Two of these cover the front lamps of an indoor robot, one on each of the two rounded front corners of its base.

- The corner is a cylinder of 70 mm outside radius.
- A black rubbing band, 2 mm thick, is bonded round it. The band has a window for the lens: 50 degrees of arc wide, 22 high, corners of 9 mm radius.
- A 12 mm white LED lamp shines out through the corner's wall, at the middle of the window.
- The band brushes door frames, so nothing may catch on the window's edges.
- The lens must bed on the corner all over. It gets wiped with household cleaner.
- Yearly need: 600.

The lens has to pass light and follow a curve in one direction only. Flat acrylic sheet does both: it is cut to outline, then bent hot over a form. No mould is needed, and a cylinder doesn't stretch the sheet, so its thickness stays even.

At 2 mm it finishes flush with the band and gives a door frame no edge to catch. Its inner face has the corner's own 70 mm radius, so it beds without being forced. Acrylic held under bending stress tends to craze when it meets cleaners.

I leave 0.4 mm all round in the window, for the tolerance of two hot-bent parts. That makes the lens 21.2 high and about 60 round the curve, with 8.6 mm corners that keep the gap even. It has no holes or clips; its back is free for bonding all round the lamp.

The model, in OpenSCAD:

```openscad
// Head lamp lens.

$fn = 360;

SKIRT_CORNER = 70;
BAND_T = 2;
LENS_H = 22;
LENS_ARC = 50;
LENS_CORNER = 9;

// A rounded patch of a corner's wall, about z, with its middle on x.
module lens_sector(inner, outer, play) {
    arc = LENS_ARC - 2 * play / SKIRT_CORNER * 180 / PI;
    height = LENS_H - 2 * play;
    corner = LENS_CORNER - play;

    intersection() {
        rotate_extrude()
            translate([inner, -LENS_H / 2])
                square([outer - inner, LENS_H]);

        // Each end is radial, with its corners rounded along the radius.
        intersection_for(side = [0, 1])
            mirror([0, side, 0])
                rotate([0, 0, arc / 2])
                    rotate([90, 0, 90])
                        linear_extrude(outer + 1)
                            offset(r = corner)
                                offset(delta = -corner)
                                    translate([-outer, -height / 2])
                                        square([outer, height]);
    }
}

lens_sector(SKIRT_CORNER, SKIRT_CORNER + BAND_T, 0.4);
```
